The user sets a centrifuge's speed and time through this part, which covers the switches on its console.

- Datum: middle of a flat seat, x to the right, y up. The seat lies in a recess of 77 × 62 mm with 3 mm corners.
- Five switches lie behind holes in the seat, at (25, 17.5), (25, 1.5), (-19, -18.5), (6, -18.5) and (25, -18.5). The first two are an up-and-down pair, the next two a minus-and-plus pair.
- Their stems are 3.5 mm across and end 0.35 mm above the seat. They click at 2.6 N within 0.25 mm.
- A display with a picture of about 35 × 28 mm is centred at (-6.5, 9.5). A clear pane of 46 × 36 mm will be stuck over it, on this part.
- A 3 mm lamp with a flat top stands at (-33, 25.5), level with the stems.
- Fingers in wet gloves; wiping with 70% ethanol.
- 3,000 a year.

The keys move only 0.25 mm, so a flexible skin can do without separate buttons or joints where liquid could enter. It is PET foil, 0.3 mm thick, 76 × 61 mm, which leaves 0.5 mm all round in the recess and is glued down.

Hot embossing raises the key areas by 0.5 mm. That gives the finger an edge to feel and leaves 0.15 mm over the stems, so no switch is held down at rest. Each pair of switches shares one long pad, 30.5 × 16 and 39.5 × 16 mm, and the single one has a round pad of 16 mm. The pads' corners are rounded so that the foil draws without splitting.

Routing then cuts the outline and two openings. The one for the display is 39 × 29 mm, which shows the whole picture and leaves 3.5 mm of foil all round for the pane's glue. The lamp's hole is 3.2 mm, so its flat top nearly fills it. The gap of 0.1 mm left all round is open, though, and would draw in ethanol from wiping. It must be filled with clear neutral-cure silicone once the foil is glued down over the lamp. The model below doesn't have this silicone yet.

The model, in CadQuery:

```python
"""Keypad."""

from math import hypot
import cadquery as cq

KEYPAD = (76, 61)
FOIL_T = 0.3
EMBOSS = 0.5
SCREEN = (-6.5, 9.5)
WINDOW = (39, 29)
LAMP = (-33, 25.5)
KEYPAD_R = 2.5
LAMP_D = 3.2
KEYS = [(25, 17.5), (25, 1.5), (-19, -18.5), (6, -18.5), (25, -18.5)]


def key_pads(inset, height):
    """The embossed keys: two rockers and a round one."""
    pads = cq.Workplane("XY").center(*KEYS[4]).circle(8 - inset).extrude(height)
    for (x0, y0), (x1, y1) in (KEYS[:2], KEYS[2:4]):
        a, b = hypot(x1 - x0, y1 - y0) / 2 + 8.5 - 1.4 * inset, 8 - inset
        corners = [(a, 0), (a - b, b), (b - a, b), (-a, 0), (b - a, -b), (a - b, -b)]
        rocker = cq.Sketch().polygon(corners + corners[:1]).vertices().fillet(3 - inset)
        place = cq.Location(
            cq.Vector((x0 + x1) / 2, (y0 + y1) / 2, 0), cq.Vector(0, 0, 1), 90 * (x0 == x1)
        )
        pads = pads.union(cq.Workplane("XY").placeSketch(rocker.moved(place)).extrude(height))
    return pads


window = (
    cq.Workplane("XY")
    .center(*SCREEN)
    .rect(*WINDOW)
    .extrude(FOIL_T)
    .edges("|Z")
    .fillet(1)
)
lamp = cq.Workplane("XY").center(*LAMP).circle(LAMP_D / 2).extrude(FOIL_T)

foil = (
    cq.Workplane("XY")
    .rect(*KEYPAD)
    .extrude(FOIL_T)
    .edges("|Z")
    .fillet(KEYPAD_R)
    .cut(window)
    .cut(lamp)
    .union(key_pads(0, FOIL_T + EMBOSS))
    .cut(key_pads(FOIL_T, EMBOSS))
)

result = foil
```
